- Roof of a wafer robot's lift column. A 128 mm tube rises through it at up to 400 mm/s without touching; a fan draws air in round it.
- Datum: tube axis, z 0 on the column's top face, y to the rear.
- Face: x ±131, y -296 to -66 (-55 at its sides). The column's front, at y -296, is bolted against the tool's frame. Threads: M5 at x ±80 and M8 at x ±115, both at y -266 and -100; M4 at x ±50, y -202.5 and -92.5.
- Its belt opening, x ±44, y -215 to -80, stays accessible. A 1.5 mm lid, x ±56, y -225 to -70, lies on the roof and closes it, screwed to the M4 threads.
- Behind, side panels stand with outer faces at x ±132.5 and tops at z -1.5. They have M5 threads at y -45 and 24, z -9. From y 37 they slant in to a channel at x ±63, which ends at y 80.
- A transport bracket's 18 mm spacers are clamped on at the M8 threads.
- The arm turns 13 above. 400 a year.

The column supports this roof only as far as y -55. The 135 mm behind that hang free, with the tube's hole in the middle. So the 1.5 mm sheet gets a skirt down each side, to z -14. The skirts stiffen the free part, are screwed to the side panels and cover the 1.5 mm joint above them. They pass the panels with 0.2 mm play on each side and end at y 35, just before the panels slant inward. From there a flat tail follows the panels to y 80.

The tube's hole is 131 mm, which leaves a gap of 1.5 mm all round. The sinking tube pushes out 0.01287 m² x 0.4 m/s = 5.1 l/s, which the fan must remove before air can still flow inward here.

The sheet is 5052-H32, laser-cut, bent and painted. At the M8 holes it is only squeezed between spacer and column, so the transport load doesn't bend it. The belt opening is cut out to the column's own outline.

Roof and skirts end at y -295, 1 mm behind the column's mounting face. If they were flush with it, the 5.5 mm holes would let them slip 0.25 mm past it on their M5 screws, against the tool's frame.

The part in FreeCAD (millimetres):

```python
"""Top cover."""

import FreeCAD as App
import Part
from FreeCAD import Vector

UP = Vector(0, 0, 1)
RIGHT = Vector(1, 0, 0)
SIDES = (-1, 1)
CLEAR = {2: 2.4, 2.5: 2.9, 3: 3.4, 4: 4.5, 5: 5.5, 6: 6.6, 8: 9, 10: 11}
SHEET = 1.5


def both(points):
    """Points and their mirror images across x = 0."""
    return [(side * x, *rest) for side in SIDES for x, *rest in points]


def grid(us, vs):
    return [(u, v) for u in us for v in vs]


def shifted(points, by):
    return [(u + by[0], v + by[1]) for u, v in points]


def about(middle, size):
    return (middle - size / 2, middle + size / 2)


COLUMN_TOP = 688.5
HEAD_X = 131
MOUNT_Y = -296
CORE_R = 8
ROOM_BACK = -80
HATCH_WINDOW = ((-44, 44), (-215, ROOM_BACK))  # over the lift's belt and its adjuster
REAR_CORNER_Y = 37
SPINE_X = 63
SPINE_Y = (58, 80)
SKIRT_Z = 674.5
SKIRT_PLAY = 0.2
SKIRT_X, SKIRT_SCREWS = HEAD_X + 2 * SHEET + SKIRT_PLAY, grid([-45, 24], [679.5])
HATCH = ((-56, 56), (-225, -70))
HATCH_SCREWS = both(grid([50], about(sum(HATCH[1]) / 2, 110)))
TUBE_D = 128
LEG_Y = (-298, -68)
LEG_MID = sum(LEG_Y) / 2
LEG_SCREW_Y = about(LEG_MID, 166)
TRANSIT_SCREWS, DECK_SCREWS = (both(grid([x], LEG_SCREW_Y)) for x in (115, 80))


def on(axis, level, points):
    """Points (u, v) on the plane square to an axis: (y, z) for x, (x, z) for y, (x, y) for z."""
    return [{"x": Vector(level, u, v), "y": Vector(u, level, v), "z": Vector(u, v, level)}[axis] for u, v in points]


def block(xs, ys, zs):
    return Part.makeBox(xs[1] - xs[0], ys[1] - ys[0], zs[1] - zs[0], Vector(xs[0], ys[0], zs[0]))


def rounded(solid, radius, middles):
    """Fillets the edges that have their middles at the given points."""
    edges = [e for e in solid.Edges if any(e.CenterOfMass.distanceToPoint(m) < 0.01 for m in middles)]
    return solid.makeFillet(radius, edges)


def hood(half_width, top, radius):
    """A block from the skirt's lower edge up, with its two long top edges rounded."""
    ys = (MOUNT_Y + 1, REAR_CORNER_Y - 2)  # stays behind the mounting face, whatever the screws' play
    body = block((-half_width, half_width), ys, (skirt, top))
    return rounded(body, radius, on("y", sum(ys) / 2, both([(half_width, top)])))


def drill(points, way, diameter, depth):
    return [Part.makeCylinder(diameter / 2, depth, point, way) for point in points]


skirt = SKIRT_Z - COLUMN_TOP

# Bent sheet, at an inside radius of one thickness
cover = hood(SKIRT_X, SHEET, 2 * SHEET).cut(hood(SKIRT_X - SHEET, 0, SHEET))

# Tail
right = [(HEAD_X - 1, REAR_CORNER_Y - 2), (HEAD_X - 1, REAR_CORNER_Y + 1.5), (SPINE_X, SPINE_Y[0] + 0.5), (SPINE_X, SPINE_Y[1])]
corners = on("z", 0, right + [(-u, v) for u, v in reversed(right)])
tail = Part.Face(Part.makePolygon(corners + corners[:1])).extrude(UP * SHEET)
tail = rounded(tail, 2, on("z", SHEET / 2, both([right[2]])))
tail = rounded(tail, 3, on("z", SHEET / 2, both([right[3]])))
cover = cover.fuse(tail).removeSplitter()

# Openings
window = rounded(block(*HATCH_WINDOW, (0, SHEET)), CORE_R, on("z", SHEET / 2, grid(*HATCH_WINDOW)))
cuts = [window]
cuts += drill([Vector(0, 0, 0)], UP, TUBE_D + 3, SHEET)  # the fan draws air inward through this gap
cuts += drill(on("z", 0, DECK_SCREWS), UP, CLEAR[5], SHEET)
cuts += drill(on("z", 0, TRANSIT_SCREWS), UP, CLEAR[8], SHEET)
cuts += drill(on("z", 0, HATCH_SCREWS), UP, CLEAR[4], SHEET)
cuts += drill(on("x", -SKIRT_X - SHEET, shifted(SKIRT_SCREWS, (0, -COLUMN_TOP))), RIGHT, CLEAR[5], 2 * (SKIRT_X + SHEET))

result = cover.cut(cuts).removeSplitter()
Part.show(result)
```
